All three poles of a vacuum circuit breaker are moved by one rocking shaft. Levers on it take the cam's lift, drive the poles and work a damper; a crank at its end belongs to the opening spring. Distances are in mm along the shaft.

- Ball bearings, bore 25, 15 wide: from -15 to 0 and from 214 to 229.
- Damper arm: S355 plate, bore 30.2, 33 to 41.
- Three levers of the same plate and bore: 107 to 115, 147.5 to 155.5, 178.5 to 186.5. They must never shift on the shaft.
- Crank: hexagon hole 21 across flats, 240 to 260, crossed by a 6 mm pin at 250.
- Opening spring: 3.6 kN at 269, acting 59 beside the axis.
- Motion: through about 19° and back, 10,000 times, with a shock at each end.
- Place: a heated cabinet outdoors. 300 breakers a year, one shaft in each.

Levers that may never shift are best welded on, so the shaft is S355, which welds without preheating and matches their plate. It starts as 30 mm bright bar, on which the 30.2 mm bores slide to their places. The journals are turned and ground to 25.01 mm, and the shoulder at 0 locates the shaft. The other shoulder stops 0.8 mm short of its bearing, so that the two can't jam.

The crank must come off for assembly, so it sits on a milled hexagon, 20.95 mm across flats, with a 6 mm cross hole for its pin. This is the thinnest section. The spring twists it with 3.6 kN x 59 mm = 212 N m, or 212,000/1,730 mm³ = 123 MPa of shear. It also bends it, 29 mm from the spring's line, with 104,000/957 mm³ = 109 MPa. Together that equals about 240 MPa, against a yield of about 345 in this thickness. The margin for shocks is modest, so the life test must confirm it.

The part in OpenSCAD (millimetres):

```openscad
// Output shaft, along z. The brief's 0, the shoulder that locates the shaft, is at z = 28.

$fn = 96;

FRAME_X = [28, 242];
BEARING_BORE = 25;
BEARING_W = 15;
JOURNAL_D = BEARING_BORE + 0.01;
SHOULDER_X = FRAME_X[1] - 0.8;  // this shoulder stands 0.8 clear of its bearing; the one at FRAME_X[0] locates the shaft
END_HEX = 21;
HEX_PLAY = 0.05;
OUTPUT_D = 30;
WEB_X = 268;
WEB_T = 20;
WEB_R = 20;
CHAMFER = 1;

module boss(d, z0, z1) {
    translate([0, 0, z0])
        cylinder(d = d, h = z1 - z0);
}

module hexagon(flats, z0, z1) {
    translate([0, 0, z0])
        cylinder(r = flats / 2 / cos(30), h = z1 - z0, $fn = 6);
}

// The end that carries the opening spring's crank: journal, hexagon and pin hole.
module crank_end() {
    difference() {
        union() {
            boss(JOURNAL_D, SHOULDER_X, WEB_X);
            hexagon(END_HEX - HEX_PLAY, WEB_X, WEB_X + WEB_T - 0.5);
        }
        translate([0, -WEB_R, WEB_X + WEB_T / 2])
            rotate([-90, 0, 0])
                cylinder(d = 6, h = 2 * WEB_R);
    }
}

module shaft() {
    journal_z = FRAME_X[0] - BEARING_W - 1;

    boss(OUTPUT_D, FRAME_X[0], SHOULDER_X);
    boss(JOURNAL_D, journal_z + CHAMFER, FRAME_X[0]);
    translate([0, 0, journal_z])
        cylinder(r1 = JOURNAL_D / 2 - CHAMFER, r2 = JOURNAL_D / 2, h = CHAMFER);
    crank_end();
}

shaft();
```
